We need the curved runner that a doll cradle rocks on, one under each end; 4,000 a year. Datum: the floor contact at rest, with x across the bed and z up. Two posts stand on it at x = ±140, z = 42, on feet 20 mm square. Each has a pilot hole up its axis for a 4 x 50 countersunk screw, head 8 mm, which needs 30 mm in the post.

The empty cradle weighs 2.1 kg, with its centre of mass at z = 140. Aim for 10 degrees of lean from 5 N at z = 262. A 1 kg doll, centre of mass at z = 170 and 50 mm off centre, may lean it by 3 degrees at most. A hand pressing down with 50 N at x = 140, z = 262 must not tip it over. Overall width is limited to 410 mm. Indoor floors, children's hands.

The radius has to serve both the push and the doll. At 550 mm the doll leans the bed 2.3 degrees, but 10 degrees takes 5.6 N, so the push target is missed. A radius of 500 would bring it to 4.9 N and thin the tips from 10.7 to 7.3 mm. I prefer the stouter tips.

The length is 366 mm. A steady 50 N hand settles the cradle at 17 degrees, and the tips touch at 19. A sudden push of that size can still carry it over. At 410 mm only 2.4 mm of tip would be left.

It is maple, 20 mm thick like the posts' feet, routed from planed board with the grain along the chord, then oiled. The top is flat under the posts. Between them it is hollowed to the rolling radius, which keeps an even depth of 30.9 mm. The screw holes are counterbored 10 mm wide from below, so the heads stay at least 2.5 mm clear of the rolling face. The long edges are chamfered 1 mm and the tips rounded 1.5.

The model, in CadQuery:

```python
"""Runner. Along x, touching the floor at its origin; flat on top where the posts stand."""

import math
import cadquery as cq

WIDTH = 300
EASE = 1  # chamfer round both side faces
POST = 20
POST_Y = (WIDTH - POST) / 2
RUNNER_L, RUNNER_H, RUNNER_R, TIP_R = 366, 42, 550, 1.5
HOLLOW_L = 220  # the hollow on top has the radius of the rolling face
CLEAR_D = 4.5
SEAT_D, SEAT_Z = 10, 21  # the runner's counterbores keep the heads off the floor


def rise(chord):
    """Height of an arc of the runner's radius."""
    return RUNNER_R - math.sqrt(RUNNER_R**2 - chord**2 / 4)


x, hollow = RUNNER_L / 2, HOLLOW_L / 2
runner = (
    cq.Workplane("XZ")
    .moveTo(-x, rise(RUNNER_L))
    .threePointArc((0, 0), (x, rise(RUNNER_L)))
    .lineTo(x, RUNNER_H)
    .lineTo(hollow, RUNNER_H)
    .threePointArc((0, RUNNER_H - rise(HOLLOW_L)), (-hollow, RUNNER_H))
    .lineTo(-x, RUNNER_H)
    .close()
    .extrude(POST / 2, both=True)
    .edges("|Y")
    .edges("<X or >X")
    .fillet(TIP_R)
    .faces("<Y or >Y")
    .edges()
    .chamfer(EASE)
)

# counterbore from below, 90 degree countersink and clearance hole
screw = (
    cq.Workplane("XZ")
    .polyline(
        [
            (0, 0),
            (SEAT_D / 2, 0),
            (SEAT_D / 2, SEAT_Z),
            (CLEAR_D / 2, SEAT_Z + (SEAT_D - CLEAR_D) / 2),
            (CLEAR_D / 2, SEAT_Z + RUNNER_H),
            (0, SEAT_Z + RUNNER_H),
        ]
    )
    .close()
    .revolve(360, (0, 0), (0, 1))
)
for s in (-1, 1):
    runner = runner.cut(screw.translate((s * POST_Y, 0, 0)))

result = runner
```
